The last piece on a powered finger takes the pull of two looped lines, one to open and one to close, and leaves the rubber fingertip free to grip. With the end joint as datum, the finger reaches 25 mm forward in a sleeve and rubber tip 20 mm across and bends from -3 to 75°; the opening strands arrive at the joint 7.5 mm to each side and 10.7 mm above its axis, where the guide behind must stop the joint at -3°, and the closing strands come from mouths 5 mm behind, 4 mm below and 12 mm to each side. Each opening strand pulls with up to 28 N and a closing one with up to 37 N, the closing loop also slides about 3 mm as its strands even out, and its lever at the joint may not exceed 6 mm, or a pinch curls the tip. We use 300 a year, indoors.

A line that ends in a knot would put a lump near the grip, so both lines simply loop over this piece. PA12 powder printing makes the hood, rails and guides as one.

The hood is 1.6 mm thick and covers the fingertip from 1.5 mm above its axis upward, so the rubber pad below is free. Cheeks reach 3.5 mm below the axis and carry the closing guides, 2.5 mm below it. That gives a lever of about 3 mm on a straight joint and 5 mm at 75°.

Two short rails take the opening strands and end 9 mm ahead of the joint, where the loop crosses the back. Their rear faces stop the joint at -3°. All four line holes are 1.7 mm wide for ceramic eyelets, so the sliding loop can turn on ceramic and not on nylon. Two 2 mm vents open over the nail, and 1.2 mm holes take the stitches. The closing loop leaves its guides 11 mm ahead of the joint, so it would slide right over stitches at 11.5 mm and chafe their thread. The foremost holes, at 50 and 70° on each side, therefore lie at 9.5 mm, which leaves 0.9 mm between the holes and the guides' front ends. The third hole on each side lies behind them at 6 mm, with 0.9 mm of nylon left to the cheek's rear edge.

The model, in CadQuery:

```python
"""Finger thimble."""

import math
import cadquery as cq

TIP_LINK = 25
STOP = -3  # the last joint's straight end, in degrees
BORES = (10, 9)  # the link before the last joint, and the fingertip
CLOTH = 1  # sleeves are cloth-backed neoprene with the rubber skin outside; each fits into the one behind it
WINDOW_L, WINDOW_W = 4.6, 12  # lens in the back of a straight joint
TIP_SHORT = 0.8
RING_WALL, RING_BACK, RING_GAP, CORNER_R = 1.6, 48, 0.6, 1  # wall, degrees each side of the back, play at a joint, corner radius
HOOD_LOW, VENT_D = 1.5, 2  # lower edge of a thimble's hood; vents over the nail
RAIL_R, RAIL_OUT, RAIL_ANGLE, RAIL_FOOT, RAIL_END = 1.75, 2.1, 35, 3, 9
FINGER_GUIDE = ((4.5, 12), (14, 12))
GUIDE_OUT = 1.9
LINER_L = 3
LINER_SEAT = 1.7
STITCH_D = 1.2
STITCH_REACH = 5
RING_STITCHES = [(5, 12), (8.5, 12), (9.5, 50), (9.5, 70), (6, 70)]  # all behind the flexor's sliding loop


def around(x, r, angle):
    """A place on a link, at an angle from its back toward +y."""
    return cq.Vector(x, r * math.sin(math.radians(angle)), r * math.cos(math.radians(angle)))


def across(place):
    """A plane across a link through a place on it, with its x pointing outward."""
    return cq.Plane(place, cq.Vector(0, place.y, place.z), cq.Vector(1, 0, 0))


def butt(side):
    """The face where two rails meet at the last joint, about the line's mouth."""
    mouth = around(0, BORES[0] + CLOTH + RAIL_OUT, side * RAIL_ANGLE)
    return cq.Plane(cq.Location((0, 0, 0), (0, 1, 0), -STOP / 2) * cq.Location(across(mouth)))


def rail_ends(side):
    """Rear and front face of a rail."""
    return butt(side), across(around(RAIL_END, BORES[1] + CLOTH + RAIL_OUT + 0.5, side * RAIL_ANGLE))


def guide_ends(side):
    """Rear and front face of a flexor's guide."""
    (rear, low), (front, high) = FINGER_GUIDE
    r = BORES[1] + CLOTH + GUIDE_OUT
    return across(around(rear, r, side * (90 + low))), across(around(TIP_LINK - front, r, side * (90 + high)))


def rail(rear, front, r=RAIL_R):
    """A rib between two faces, round on top."""
    wires = [
        cq.Workplane(face).center(-RAIL_FOOT / 2, 0).slot2D(RAIL_FOOT + 2 * r, 2 * r).val()
        for face in (rear, front)
    ]
    return cq.Workplane(obj=cq.Solid.makeLoft(wires, True))


def rail_way(rear, front, beyond=1):
    """The line's hole through a rib."""
    run = front.origin - rear.origin
    along = cq.Plane(rear.origin - run.normalized(), run.cross(rear.xDir + front.xDir).normalized(), run.normalized())
    return cq.Workplane(along).circle(LINER_SEAT / 2).extrude(run.Length + 1 + beyond)


def fingertip(grow):
    """The inside of a rubber fingertip, grown by a wall."""
    r, end = BORES[1] + grow, TIP_LINK - TIP_SHORT + grow
    return (
        cq.Workplane("XY")
        .moveTo(-30, 0)
        .lineTo(-30, -r)
        .lineTo(end - r, -r)
        .threePointArc((end - r + r * math.sqrt(0.5), -r * math.sqrt(0.5)), (end, 0))
        .close()
        .revolve(360, (0, 0, 0), (1, 0, 0))
    )


bore, tip = BORES[1], TIP_LINK
rear, front = ((end.origin.x, end.origin.z - 1) for end in guide_ends(1))
start = rail_ends(1)[0].origin.x + RING_GAP
low = (bore + CLOTH) * math.cos(math.radians(RING_BACK))
outline = [(start, low), (start, 2 * bore), (tip + 5, 2 * bore), (tip + 5, HOOD_LOW), (front[0] + 4, HOOD_LOW), front, rear, (rear[0], low)]
side_view = cq.Workplane("XZ").polyline(outline).close().extrude(20, both=True).edges("|Y").fillet(CORNER_R)

# half a lens at the joint; its wall is square to the cloth
window = (
    cq.Workplane("XY")
    .workplane(offset=0.5 * bore)
    .ellipse(WINDOW_L / 2, 0.5 * WINDOW_W / 2)
    .workplane(offset=bore)
    .ellipse(WINDOW_L / 2, 1.5 * WINDOW_W / 2)
    .loft()
)

thimble = fingertip(CLOTH + RING_WALL).intersect(side_view).cut(window)

ribs = [ends(side) for ends in (rail_ends, guide_ends) for side in (-1, 1)]
for ends in ribs:
    thimble = thimble.union(rail(*ends))
for ends in ribs:
    thimble = thimble.cut(rail_way(*ends, beyond=LINER_L))
thimble = thimble.cut(fingertip(CLOTH))

for a in (-22, 22):
    vent = cq.Location((tip - bore - TIP_SHORT, 0, 0), (1, 0, 0), a) * cq.Location((0, 0, 0), (0, 1, 0), 35)
    thimble = thimble.cut(cq.Workplane(cq.Plane(vent)).circle(VENT_D / 2).extrude(2 * bore))

for x, angle in RING_STITCHES:
    for side in (-1, 1):
        stitch = cq.Plane(cq.Location((x, 0, 0), (1, 0, 0), side * angle))
        thimble = thimble.cut(
            cq.Workplane(stitch)
            .workplane(offset=bore + CLOTH - STITCH_REACH)
            .circle(STITCH_D / 2)
            .extrude(2 * STITCH_REACH)
        )

result = thimble
```
